This outer skin closes the lid of a benchtop centrifuge over an inner pan that spans x ±223.7 and y −237.9 to 238.5, from 22 to 52 mm below the skin's top, with its corners cut out beyond x ±218 and y ±232.5; the datum is the middle of that top, with y to the rear. M4 screws enter the pan 34 mm below the top, at y ±170 on both sides and at x ±100 and ±140 at the rear, where they also hold the hinges against the face y 240. A round pane of 290 mm is bonded beneath through a ring of 260 mm inside diameter, and all of that opening must stay visible. The cabinet's deck lies 57 mm below the top, and hands push or lift the front edge with up to 80 N; 300 are needed a year.

Top and four sides come from one sheet of 1.5 mm DC01 steel, laser cut and bent, then powder coated. At 451 x 480 mm outside it leaves 0.3 mm to the pan at each side and 0.6 mm at the front, while the rear lies flat on the pan, where the hinge screws clamp both.

The sides are 54 mm deep. They hide the pan's lower edge by 2 mm and end 3 mm above the deck. The turned-down front edge also stiffens the sheet where hands push.

Bends with a 3 mm outside radius can't meet in a closed corner, so I cut a 6 mm square out of each one; a small block is welded in there and ground flush. The 260 mm opening matches the ring below it. The screw holes are 4.5 mm.

The part in OpenSCAD (millimetres):

```openscad
// Lid cover.

$fn = 96;
eps = 0.01;

HEIGHT = 340;
THIN = 1.5;
LID_W = 451;
LID_L = 480;
LID_H = 54;
CORNER = 6;
DECK = 283;
REAR = LID_L / 2;
HIGH_ROW = DECK - 20;
PANEL_SCREWS = [-170, 170];
CLEAR = 4.5;  // screw holes
OPENING = 260;
HINGE_X = 120;
LEAF_PITCH = 40;
HINGE_Z = DECK + 1.5;
LID_ROW = 2 * HINGE_Z - HIGH_ROW;

LEAF_X = [for (s = [-1, 1], d = [-1, 1]) s * HINGE_X + d * LEAF_PITCH / 2];

// A rectangle hanging from the x axis, with its upper corners rounded.
module rounded(width, height, r) {
    hull() {
        for (s = [-1, 1])
            translate([s * (width / 2 - r), -r]) circle(r);
        translate([-width / 2, -height]) square([width, height - r]);
    }
}

// The section of a bent sheet, with a flange down at each end.
module folded(width, height, t) {
    difference() {
        rounded(width, height, 2 * t);
        translate([0, -t]) rounded(width - 2 * t, height - t + eps, t);
    }
}

// A sheet with four flanges bent down.
module tray(width, length, height, t) {
    r = 2 * t;
    rotate([90, 0, 90])
        linear_extrude(width - 2 * r, center = true) folded(length, height, t);
    rotate([90, 0, 0])
        linear_extrude(length - 2 * r, center = true) folded(width, height, t);
}

module hole(d, depth = 7) {
    cylinder(d = d, h = 2 * depth, center = true);
}

difference() {
    tray(LID_W, LID_L, LID_H, THIN);

    // corner reliefs
    for (x = [-1, 1], y = [-1, 1])
        translate([x * LID_W / 2 - CORNER, y * LID_L / 2 - CORNER, -LID_H - eps])
            cube([2 * CORNER, 2 * CORNER, LID_H + 2 * eps]);

    translate([0, 0, -THIN - eps])
        cylinder(d = OPENING, h = THIN + 2 * eps, $fn = 360);

    // lid screws
    for (s = [-1, 1], y = PANEL_SCREWS)
        translate([s * LID_W / 2, y, LID_ROW - HEIGHT])
            rotate([0, 90, 0]) hole(CLEAR);

    // lid hinge screws
    for (x = LEAF_X)
        translate([x, REAR, LID_ROW - HEIGHT])
            rotate([90, 0, 0]) hole(CLEAR);
}
```
